- Closes the 100 mm port of a vacuum valve against one atmosphere (950 N) from either side.
- Datum: port axis and the gate's inner face.
- Seat: flat ring, 100 to 116 mm, 7 mm in front when shut. Metal must stop 0.15 mm short.
- O-ring: 104.37 × 3.53 mm, squeezed 22% (about 1,300 N), retained when open.
- Ball race: hardened ring, 72.6 to 118 mm, 2.6 mm thick, rear face on the datum. Its 7.6 mm tongue reaches in to 28.2 mm from the axis and stops it turning.
- Slider: two 6 mm dowels, 24 mm above and below the axis, enter up to 3.9 mm. Its central hole is 9 mm.
- Leaf spring: 8.3 mm hole, rear face 15 mm behind datum, pulls backward with 130 N.
- Rollers leave a 120 mm circle.
- 1e-9 mbar, 150 °C, ungreased. 800 a year.

Sealing from both sides means that nothing may pass through the disc. The gate is therefore turned from 304 in one piece with its central post, and the dowel sockets are blind, 4.5 mm deep.

The disc is 118 mm across, so it covers the seat, and 7 − 0.15 = 6.85 mm thick. The O-ring groove is 2.6 mm deep on a 109 mm circle. With the 0.15 mm gap the cord has 2.75 mm, a squeeze of 0.78 mm or 22%. The groove is a dovetail with a 3.1 mm neck, which keeps the 3.53 mm cord in. A 7 mm drop hole lets the cutter in and vents the groove.

Balls would dent 304, so the back is stepped down 2.6 mm for the hard race, with a keyway for its tongue. Six shallow grooves vent the joint. 

The 8 mm post passes through slider and spring, and a clip groove 15 mm up takes the spring's pull.

The part in CadQuery (millimetres):

```python
"""Gate. The inner face is z = 0; the O-ring sits in a dovetail groove, which its drop hole vents."""

import cadquery as cq

CLIP_GROOVE = 0.75
CLIP_D = 6
SEAT_SPAN = 28
GATE_D, GATE_Y, GATE_POST_D, COUNTER_WEB = 118, 7, 8, 2.5
SEAT_GAP = 0.15  # the shut gate bears on its O-ring alone, also when flange bolts and vacuum draw the seats together
RING_D = 109
DROP_D = 7
DOVETAIL_W, DOVETAIL_MOUTH, DOVETAIL_DEEP, DOVETAIL_ANGLE, DOVETAIL_LIP = 6.5, 3.1, 2.6, 55, 0.2
BALL_D = 8
RACE_T = 2.6
RACE_SEAT = 72
KEYWAY_W = 8
RACE_VENTS, RACE_VENT_W, RACE_VENT_DEEP = 6, 2, 0.3
SLIDER_DOWELS = [(0, 24), (0, -24)]
SOCKET_D = 6.1
SOCKET_DEEP = 4.5
LEAF_T = 1
LEAF_BOW = 4.5
GATE_T = SEAT_SPAN / 2 - SEAT_GAP - GATE_Y
COUNTER_Y = 2 * BALL_D - GATE_Y
LEAF_Y = COUNTER_Y + COUNTER_WEB - LEAF_BOW
GATE_CLIP = GATE_Y + LEAF_Y + LEAF_T

# disc, race seat and post
gate = (
    cq.Workplane("XY", origin=(0, 0, -GATE_T))
    .circle(GATE_D / 2).extrude(GATE_T - RACE_T)
    .edges("%CIRCLE").chamfer(0.5)
    .faces(">Z").workplane().circle(RACE_SEAT / 2).extrude(RACE_T)
    .faces(">Z").edges().chamfer(0.5)
    .faces(">Z").workplane().circle(GATE_POST_D / 2).extrude(GATE_CLIP + 2.2)
    .faces(">Z").edges().chamfer(0.4)
)

# DIN 6799 groove
clip_groove = (
    cq.Workplane("XY", origin=(0, 0, GATE_CLIP))
    .circle(GATE_POST_D).circle(CLIP_D / 2).extrude(CLIP_GROOVE)
)
gate = gate.cut(clip_groove)

dovetail = (
    cq.Sketch()
    .trapezoid(DOVETAIL_W, DOVETAIL_DEEP, DOVETAIL_ANGLE, angle=180)
    .rect(DOVETAIL_MOUTH, DOVETAIL_DEEP)
    .push([(0, (DOVETAIL_LIP - DOVETAIL_DEEP) / 2)])  # breaks the lips, which are then polished round
    .trapezoid(DOVETAIL_MOUTH + 2 * DOVETAIL_LIP, DOVETAIL_LIP, 45)
    .reset()
    .clean()
)
ring_groove = (
    cq.Workplane("XZ", origin=(RING_D / 2, 0, DOVETAIL_DEEP / 2 - GATE_T))
    .placeSketch(dovetail)
    .revolve(360, (-RING_D / 2, 0, 0), (-RING_D / 2, 1, 0))
)
gate = gate.cut(ring_groove)

drop_hole = cq.Workplane("XY", origin=(0, RING_D / 2, -GATE_T)).circle(DROP_D / 2).extrude(DOVETAIL_DEEP)
gate = gate.cut(drop_hole)

sockets = cq.Workplane("XY").pushPoints(SLIDER_DOWELS).circle(SOCKET_D / 2).extrude(-SOCKET_DEEP)
gate = gate.cut(sockets)

race_key = cq.Workplane("XY").center(RACE_SEAT / 2, 0).slot2D(2 * KEYWAY_W, KEYWAY_W).extrude(-RACE_T)
gate = gate.cut(race_key)

# vents under the race
vents = (
    cq.Workplane("XY", origin=(0, 0, -RACE_T))
    .polarArray(GATE_D / 2, 0, 360, RACE_VENTS)
    .slot2D(GATE_D - RACE_SEAT - 2, RACE_VENT_W)
    .extrude(-RACE_VENT_DEEP)
)
gate = gate.cut(vents)

result = gate
```
